A dispenser's head reaches out through an opening in the instrument's front wall, and splashes must be kept from the guide behind it. The shield rides on top of the head's arm, under two M4 screws at (0,0) and (0,10) mm, x right and y forward; the arm's top runs from x −13 to 18. The opening spans x −48 to 25; its upper part goes on to x 34, but a track of the guard hangs there from x 26. The wall's inner face stands about 30 mm forward of the first screw, while the head moves ±5 mm in y, 1 mm up and 48 mm down. On the way down it passes a fixed sensor at x −28 to −16 that reaches forward to y −1.5, and a sliding guard lies 28 mm above the arm. It is wiped with ethanol; 300 a year.

Nothing loads this piece but drops and a cloth, so 1 mm stainless steel 304, laser-cut and bent once, is enough and bears the ethanol.

The upright flange does the work. It is 67 mm wide, which leaves 3 mm at each side of the opening's lower part and 4 mm beside the guard's track, and stands 25 mm forward of the first screw, so that at full forward shift it comes just short of the wall's inner face. It is 22 mm tall and stays 5 mm under the guard with the head at its highest.

The flat flange lies under the two head screws. Left of x −13 it is cut away up to y 16, so that it passes the sensor on the way down; only a strip remains there to carry the upright.

The height is a compromise. With the head lowered, the opening above the shield is uncovered, but a taller flange would soon meet the guard.

The model, in CadQuery:

```python
"""Splash shield."""

import cadquery as cq

CLEAR = {2: 2.4, 3: 3.4, 4: 4.5, 5: 5.5}
HEAD_SCREWS = (5.5, 15.5)

# Bent sheet, 1 thick, with an inside bend radius of 1
part = (
    cq.Workplane("YZ", origin=(-45, 0, 0))
    .moveTo(-6, 0)
    .lineTo(23, 0)
    .tangentArcPoint((25, 2), relative=False)
    .lineTo(25, 22)
    .lineTo(24, 22)
    .lineTo(24, 2)
    .tangentArcPoint((23, 1), relative=False)
    .lineTo(-6, 1)
    .close()
    .extrude(22 + 45)
)

# Notch in the flat flange
notch = (
    cq.Workplane("XY", origin=(-50, -10, 0))
    .box(37, 26, 1, centered=False)
    .edges("|Z")
    .fillet(2)
)
part = part.cut(notch)

# Screw holes
screws = (
    cq.Workplane("XY")
    .pushPoints([(0, v - HEAD_SCREWS[0]) for v in HEAD_SCREWS])
    .circle(CLEAR[4] / 2)
    .extrude(1)
)
part = part.cut(screws)

result = part
```
